- Carries a washer's needle head and lets it float upward on two pins when the needles meet the wells' floors. It also keeps the needles' splashes off the arm behind.
- Datum: x from the head's middle, y back from the manifold's rear face, z from the top of the arm's lip.
- Manifold: M3 screws at x ±54, z 14.5, reaching to y 6. Twelve pairs of needles at 9 mm pitch stand in front.
- Arm: steel lip 3 mm thick from y 3.5, rising at y 15 with a 3 mm inside bend. Upright 4 mm steel pins at x ±45, y 7.5 stand 29 mm above the lip.
- The head weighs 2 N. It must rise 16 mm without leaving the pins, rock by about 0.7°, and lift off by hand.
- Tubes cross above z 30. When the needles touch the wells' floors, the plate's top is at z -9.
- Wetted by buffer and 70% ethanol; no grease.
- Quantity: 1,000 a year.

The head has to slide under its own 2 N, so friction and play matter more than strength. Acetal runs dry on steel pins and withstands buffer and ethanol. The part is a bar, 116 x 12 x 32 mm, sawn from stock and then milled and drilled.

- **Pin holes, 4.3 mm over 25 mm:** the 0.3 mm of play allows 0.3 / 25, or 0.7° of rock. With the head 16 mm up, 29 - 16 = 13 mm of pin is still inside.
- **Thickness, 12 mm:** the back ends where the arm's bend begins, so the lip is flat under the whole comb. The head's weight lies in front of the lip, so at rest the comb leans forward by the pins' play; when the needles stand on the wells' floors, it leans back by as much, since their tips, at y -15.5, are in front of the head's centre of gravity, at about y -9. The manifold's threads, 7.5 mm deep, fit without breaking through.
- **Front edge:** a 3 mm thick edge hangs 7 mm down in front of the lip, 4 mm lower than its underside, so splashes drip off there and don't run onto the arm. It clears the plate by 2 mm at full dip. It is whole from end to end. Eleven slots 3 mm wide, dividing it into a tooth behind each pair of needles, would bare 11 x 3 = 33 mm of the lip's front edge; even if they ended below the lip, at z -4, rising splashes would pass through them to its underside.

The part in FreeCAD (millimetres):

```python
"""Comb. Carries the manifold and slides on the arm's pins; its front edge sheds the needles' splashes.

y and z are measured from the washer's origin: the brief's datum is at y 140, z 117 here.
"""

import FreeCAD as App
import Part
from FreeCAD import Vector

PIN_D = 4
NEEDLE_Y = 126
HEAD_W = 28
HEAD_Z = 125.5
HEAD_SCREW_X = 54
HEAD_SCREW_Z = 6
COMB_L, COMB_T, COMB_H, COMB_Y, COMB_Z, EDGE_T, EDGE_H = 116, 12, 32, NEEDLE_Y + HEAD_W / 2, 110, 3, 7
FLOAT_PLAY = 0.3
FLOAT_PINS = [(x, COMB_Y + 7.5) for x in (-45, 45)]
SEAT_Z = COMB_Z + EDGE_H
TAP_DRILL, TAP_RUN = {2: 1.6, 3: 2.5, 4: 3.3, 5: 4.2, 8: 6.8}, 1.5


def bore(shape, holes):
    """Cuts holes (point, direction, diameter, depth, tapped); a tapped one has its drill run on below the thread."""
    for point, direction, d, depth, tapped in holes:
        shape = shape.cut(Part.makeCylinder(d / 2, depth, point, direction))
        if tapped:
            shape = shape.cut(Part.makeCylinder(TAP_DRILL[d] / 2, depth + TAP_RUN, point, direction))
    return shape


Y = Vector(0, 1, 0)
Z = Vector(0, 0, 1)


def comb_holes():
    return [*[(Vector(x, y, SEAT_Z), Z, PIN_D + FLOAT_PLAY, COMB_H - 5, False) for x, y in FLOAT_PINS],
            *[(Vector(x, COMB_Y, HEAD_Z + HEAD_SCREW_Z), Y, 3, 7.5, True) for x in (-HEAD_SCREW_X, HEAD_SCREW_X)]]


comb = Part.makeBox(COMB_L, COMB_T, COMB_H, Vector(-COMB_L / 2, COMB_Y, COMB_Z))
comb = comb.cut(Part.makeBox(COMB_L, COMB_T, EDGE_H, Vector(-COMB_L / 2, COMB_Y + EDGE_T, COMB_Z)))  # leaves the front edge whole
comb = bore(comb, comb_holes())

result = comb.removeSplitter()
Part.show(result)
```
